One blade of a C20 plug, 2 mm thick and up to 6 mm wide, is gripped by this part, which passes its 16 A to a push-on terminal. From the blade's centre and the housing's rear face, the chamber is 6 mm across the blade's thickness, narrowing to 5.6 mm at the front. Along its width the chamber spans -3.6 to 6.4 mm between 2 and 12.3 mm forward, and ±3.4 mm beyond. Nothing may reach further forward than 22.5 mm. The terminal needs a standard 6.3 x 0.8 mm tab, centred 1.6 mm to one side of the blade's middle, that passes a 6.6 x 1.1 mm slot in a 1.5 mm back plate and stands 9 mm behind it. The plate's spigot fills the first 2 mm of the chamber, but for a notch round the tab. Pulling the blade out should take 5 to 20 N. The room reaches 45 °C. Eighteen go into each unit, 72,000 a year.

The tab fixes the strip at 0.8 mm, so the whole contact is stamped from that in a progressive die. Half-hard C260 brass is springy enough and conducts better than phosphor bronze; tin keeps the surface sound.

Two leaves, 5 mm wide, stand on a strap 10 mm high that is curled round to bring them face to face. They close to 1.5 mm at the throat, so the blade spreads each by 0.25 mm. I estimate 13 N a leaf, to be tested. The pull is then 2 x 13 x 0.3 = 8 N. The ends flare by 30° to lead the blade in.

Where the leaves leave the strap, radii of 1.5 and 0.5 mm ease the stress. The strap has about 0.2 mm of play in height, until the 1.5 mm radius meets the chamber's step, and the tab 0.15 mm to each side in its slot, so the contact can tilt to settle on the blade.

The tab is narrowest at its 1.6 mm detent hole: 16 / (4.7 x 0.8) = 4.3 A/mm².

The model, in OpenSCAD:

```openscad
// Contact. Two flared leaves on a curled strap; a 2 mm blade spreads each by 0.25, and each presses with 13 N.
//
// The origin is at the blade's centre, 25 forward of the housing's rear face; +z points forward.

$fn = 96;
EPS = 0.01;

SHELL_L = 25;
BACK_T = 1.5;
SPIGOT_H = 2;
TAB_W = 6.3;
TAB_T = 0.8;
TAB_L = 9;
TAB_CHAMFER = 1;
DETENT_D = 1.6;  // the push-on terminal's dimple catches in this hole
DETENT_AT = 4.5;
CONTACT_R = 1.2;
STRAP_L = 10;
STRAP_RISE = 1;
NOTCH_R = 1.5;
EDGE_NOTCH_R = 0.5;
LEAF_W = 5;
LEAF_FLAT = 1.7;
LEAF_L = 6.5;
LEAF_ANGLE = 4.3;
FLARE_L = 1.8;  // coined to 1.5 at the throat
FLARE_ANGLE = 30;
LEAF_X = CONTACT_R + TAB_T / 2;
STRAP_Y = TAB_W / 2 + STRAP_RISE;
STRAP_Z = SPIGOT_H - SHELL_L;  // the leaves end 21.9 forward of the housing's rear face, 5.6 behind its front, for 4 of clearance and 5 of creepage
TAB_END_Z = -SHELL_L - BACK_T - TAB_L;

// A push-on tab, from its tip up to the strap.
module tab(length) {
    translate([CONTACT_R, 0, TAB_END_Z])
        rotate([90, 0, 90])
            linear_extrude(TAB_T)
                difference() {
                    polygon([
                        [-TAB_W / 2 + TAB_CHAMFER, 0],
                        [TAB_W / 2 - TAB_CHAMFER, 0],
                        [TAB_W / 2, TAB_CHAMFER],
                        [TAB_W / 2, length],
                        [-TAB_W / 2, length],
                        [-TAB_W / 2, TAB_CHAMFER]
                    ]);
                    translate([0, DETENT_AT])
                        circle(d = DETENT_D);
                }
}

// Unit vector square to a strip that leans by this angle from the axis.
function across(angle) = [cos(angle), -sin(angle)];

// Points of the arc at a corner of the middle line, offset to one side of the strip.
function bend(corner, before, after, side) =
    let (
        middle = (before + after) / 2,
        radius = (after < before ? -1 : 1) * (CONTACT_R + TAB_T / 2),
        center = corner + across(middle) * (radius / cos((after - before) / 2)),
        steps = ceil(abs(after - before) * $fn / 360)
    )
    [for (i = [0 : steps]) center + across(before + (after - before) * i / steps) * (side - radius)];

function reverse(points) = [for (i = [len(points) - 1 : -1 : 0]) points[i]];

root = [LEAF_X, STRAP_Z + STRAP_L + LEAF_FLAT];
throat = root + [-sin(LEAF_ANGLE), cos(LEAF_ANGLE)] * LEAF_L;
tip = throat + [sin(FLARE_ANGLE), cos(FLARE_ANGLE)] * FLARE_L;

root_out = bend(root, 0, -LEAF_ANGLE, TAB_T / 2);
root_in = bend(root, 0, -LEAF_ANGLE, -TAB_T / 2);
throat_out = bend(throat, -LEAF_ANGLE, FLARE_ANGLE, TAB_T / 2);
throat_in = bend(throat, -LEAF_ANGLE, FLARE_ANGLE, -TAB_T / 2);
tip_out = tip + across(FLARE_ANGLE) * (TAB_T / 2);
tip_in = tip - across(FLARE_ANGLE) * (TAB_T / 2);

module leaf() {
    rotate([90, 0, 0])
        linear_extrude(LEAF_W, center = true)
            polygon(concat(
                [[CONTACT_R + TAB_T, STRAP_Z]],
                root_out,
                throat_out,
                [tip_out, tip_in],
                reverse(throat_in),
                reverse(root_in),
                [[CONTACT_R, STRAP_Z]]
            ));
}

outer_r = CONTACT_R + TAB_T;

// A round-ended outline of the strap, open end at y = bottom.
module strap_outline(r, bottom) {
    translate([0, STRAP_Y])
        circle(r);
    translate([-r, bottom])
        square([2 * r, STRAP_Y - bottom]);
}

module strap() {
    translate([0, 0, STRAP_Z])
        linear_extrude(STRAP_L)
            difference() {
                strap_outline(outer_r, -TAB_W / 2);
                strap_outline(CONTACT_R, -TAB_W / 2 - EPS);
            }
}

// Fillet between the strap's front edge and the leaf's +y side.
module notch(radius) {
    translate([CONTACT_R, LEAF_W / 2, STRAP_Z + STRAP_L])
        rotate([90, 0, 90])
            linear_extrude(TAB_T)
                difference() {
                    translate([-EPS, -EPS])
                        square(radius + EPS);
                    translate([radius, radius])
                        circle(radius);
                }
}

module contact() {
    strap();
    for (side = [0, 1])
        mirror([side, 0, 0]) {
            leaf();
            notch(NOTCH_R);
            mirror([0, 1, 0])
                notch(EDGE_NOTCH_R);
        }
}

union() {
    contact();
    tab(STRAP_Z - TAB_END_Z + EPS);
}
```
